- Fixed journal on which the jet head of a pool robot turns, in water and without grease.
- It stands on a fixed boss 9 mm across, the datum, and is held by a central 3.5 mm tapping screw with a 6.6 mm head.
- The head's hub is 15 mm long and starts at the datum. Its bore widens from 7.1 mm there to 7.4 mm at the top; its outside is 12.6 mm across at the top.
- Only about 12 mN·m turns the head, while the pump lifts it with about 5 N and the jet pushes it sideways with 1.5 N. Friction must stay below that torque.
- The head must not come off when someone lifts the full robot by it: 70 N.
- The hub must never be clamped.
- One per robot, 50,000 a year.

Friction decides this part. Acetal slides on plastic under water without grease, with a friction that I put at 0.35 at worst.

The sleeve is 15.4 mm long against the hub's 15 mm. The screw therefore clamps the sleeve, and the hub keeps 0.4 mm of lift. Its outside widens from 6.9 to 7.2 mm, in step with the bore, so the play stays at 0.2 mm over the whole length.

A flange on top, 12 mm across and 1.6 mm thick, holds the head down. I keep it small because friction torque grows with radius. At a mean of 4.8 mm it takes 5 × 4.8 × 0.35 = 8 mN·m, and the journal adds 1.5 × 3.5 × 0.35 = 2. That leaves little of the 12 in hand, so the pair needs a test.

Under a 70 N lift the flange bears on about 70 mm², or 1 MPa. The bore clears the screw and is slightly tapered for its core pin.

CAD program (CadQuery, mm):

```python
"""Slip ring."""

import math
import cadquery as cq

HALF_DEGREE = math.tan(math.radians(0.55))
HEAD_HUB_L = 15
HEAD_LIFT = 0.4
THRUST_T = 1.6
PIVOT_D = 6.9
PIVOT_SLEEVE = HEAD_HUB_L + HEAD_LIFT

# journal of the head; the pump lifts the head against its flange
top = PIVOT_SLEEVE + THRUST_T
ring = (
    cq.Workplane("XZ")
    .polyline([
        (1.85, 0),
        (PIVOT_D / 2, 0),
        (PIVOT_D / 2 + HALF_DEGREE * PIVOT_SLEEVE, PIVOT_SLEEVE),
        (6, PIVOT_SLEEVE),
        (6, top),
        (2.05, top),
    ])
    .close()
    .revolve(360, (0, 0, 0), (0, 1, 0))
)

result = ring
```
